Outer wing rib for an unmanned aeroplane, 1,150 mm from the middle; one in each wing, so 40 a year. x runs aft from the root's leading edge, z up from the chord line. The inside of the skins is a four-digit section, 12 % thick with 3 % camber at 40 %, starting at x 55 with a 280 mm chord. A 14 mm spar tube passes at x 196, z 7. A 6 mm dowel forms the leading edge, centred at x 58.3, z 0.4. The web ahead of the aileron has its front face at x 247. Stringers, 4 mm deep and 3 wide, lie against the skins: above at x 90, 124, 159 and 193, below at x 96, 147 and 210. In a 4 g pull-up this rib collects about 29 N from the skins.

With only 29 N to bring to the spar, the rib's main task is to hold the skins to their shape. Birch plywood 3 mm thick does that and gives glue enough edge to hold. The laser cuts outline, hole and notches together, so they stay true to one another.

The outline is about 0.2 mm inside the skins for glue. In front it stops behind the dowel's middle, with a hollow seat that the dowel lies in with a little play, as the skins glued to it hold it; behind, it ends square at x 247 against the aileron's web. That leaves a rib about 187 mm long and up to 33 mm high.

The spar hole is 14.1 mm. Seven notches take the stringers, with 0.25 mm of play and a little more because the stringers cross the rib at a slant. Between the spar hole and the nearest notch about 5 mm of wood remain.

The rib is flat and cut square through, so the same piece also fits the other wing.

CAD program (FreeCAD, mm):

```python
"""Middle rib."""

import math

import FreeCAD as App
import Part
from FreeCAD import Vector

GLUE = 0.12  # bond line
RIM = 0.08  # half the bond line between two shells
SLOT_PLAY = 0.25  # of a stringer in its notch, and of the dowel in its seat
THIN_PLY = 3
PLY = 6
KINK_Y, TIP_Y = 895, 1430
CHORD = 341
WING = dict(rows=[(KINK_Y, 0, CHORD), (TIP_Y, 115, 215)], camber=0.03)  # formed ABS skins on ribs
THICKNESS = 0.12
OUTER_SPAR, OUTER_SPAR_D = (196, 7), 14
OUTER_RIBS = (1150, 1290)
OUTER_STRINGER, OUTER_STRINGERS = ((4, 3), 530), {1: (42, 84, 126, 168), -1: (50,)}
SHORT_STRINGER, SHORT_STRINGERS = ((4, 3), 375), {-1: (112, 188)}  # outboard of the servo's well
OUTER_NOSE = (6, (3.15, 0.4), 896, 541)
AILERON_HINGE = (255, 8.7)
AILERON_GAP = 2

OUT = Vector(0, 1, 0)


def cos(angle):
    return math.cos(math.radians(angle))


def rib_at(surface, y):
    """Leading edge and chord at y."""
    inner, outer = surface["rows"]
    t = (y - inner[0]) / (outer[0] - inner[0])
    return [a + (b - a) * t for a, b in zip(inner[1:], outer[1:])]


def naca(u, camber, way):
    """Height of a NACA four-digit section with its camber at 40 %, as a share of the chord."""
    half = 5 * THICKNESS * (0.2969 * math.sqrt(u) - 0.126 * u - 0.3516 * u ** 2 + 0.2843 * u ** 3 - 0.1036 * u ** 4)
    return camber * (1 - ((u - 0.4) / (0.4 if u < 0.4 else 0.6)) ** 2) + way * half


def foil(surface, y, way, grow, end):
    """Points along the inside of a skin, moved out by grow, from the nose to end; drawn at y = 0."""
    lead, chord = rib_at(surface, y)
    camber = surface["camber"]
    last, points = (end - lead) / chord, [Vector(lead - grow, 0, 0)]
    for k in range(1, 25):
        u = last * (1 - cos(k * 5)) / 1.5
        slope = (naca(u + 1e-5, camber, way) - naca(u - 1e-5, camber, way)) / 2e-5
        normal = Vector(-slope, 0, 1) if k < 24 else Vector(0, 0, 1)
        normal.normalize()
        points.append(Vector(lead + u * chord, 0, chord * naca(u, camber, way)) + normal * (way * grow))
    return points


def curve(points):
    spline = Part.BSplineCurve()
    spline.interpolate(Points=points, Parameters=[float(k) for k in range(len(points))])
    return spline.toShape()


def rib_face(surface, y, thickness, end):
    """What fits the skins from y outward, cut square at end and drawn at y = 0."""
    grow = RIM - GLUE - 0.05
    points = foil(surface, y + thickness, -1, grow, end)[:0:-1] + foil(surface, y + thickness, 1, grow, end)
    return Part.Face(Part.Wire([curve(points), Part.makeLine(points[-1], points[0])]))


def stringer_place(x, way, y):
    """On the inside of a wing skin, on the line that leaves the root chord at x: the point, the direction outward along the line, and the one into the wing."""
    def at(span, share=x / CHORD):
        lead, chord = rib_at(WING, span)
        return Vector(lead + share * chord, span, chord * naca(share, WING["camber"], way))
    along = at(y + 1) - at(y)
    along.normalize()
    inward = along.cross(at(y, (x + 1) / CHORD) - at(y, (x - 1) / CHORD)) * way
    return at(y), along, inward


def nose_place(surface, dowel, y):
    """On the axis of a leading edge's dowel: the point, and the direction outward along the axis."""
    def at(span):
        return Vector(rib_at(surface, span)[0] + dowel[1][0], span, dowel[1][1])
    along = at(y + 1) - at(y)
    along.normalize()
    return at(y), along


def drill(x, z, d, depth):
    """A bore along y that reaches depth to each side of y = 0."""
    return Part.makeCylinder(d / 2, 2 * depth, Vector(x, -depth, z), OUT)


NOTCH_X = AILERON_HINGE[0] - AILERON_GAP


def rib(surface, y, thickness, holes, end, dowel, stringers):
    """A rib, from y = 0 outward by half its thickness each way; holes: centre and diameter. It has a seat for the nose's dowel, and notches for the stringers."""
    middle = y + thickness / 2
    face = rib_face(surface, y, thickness, end)
    web = face.extrude(OUT * (thickness / 2)).fuse(face.extrude(OUT * (-thickness / 2)))
    cuts = [drill(x, z, d, thickness) for (x, z), d in holes]

    seat, along = nose_place(surface, dowel, middle)
    cuts.append(drill(seat.x, seat.z, dowel[0] + SLOT_PLAY + thickness * along.x, thickness))
    front = seat.x + dowel[0] / 4
    cuts.append(Part.makeBox(20, 2 * thickness, 60, Vector(front - 20, -thickness, -30)))

    for ((depth, width), _), lines in stringers:
        for way in lines:
            for x in lines[way]:
                place, along, inward = stringer_place(x, way, middle)
                length = 2 * (depth + GLUE)
                breadth = width + SLOT_PLAY + thickness * along.x
                notch = Part.makeBox(length, 2 * thickness, breadth, Vector(-length / 2, -thickness, -breadth / 2))
                angle = math.degrees(math.atan2(-inward.z, inward.x))
                notch.Placement = App.Placement(Vector(place.x, 0, place.z), App.Rotation(OUT, angle))
                cuts.append(notch)

    for tool in cuts:
        web = web.cut(tool)
    return web.removeSplitter()


OUTER_CUTS = dict(dowel=OUTER_NOSE, stringers=[(OUTER_STRINGER, OUTER_STRINGERS), (SHORT_STRINGER, SHORT_STRINGERS)])

result = rib(WING, OUTER_RIBS[0], THIN_PLY, [(OUTER_SPAR, OUTER_SPAR_D + 0.1)], NOTCH_X - PLY, **OUTER_CUTS)
Part.show(result)
```
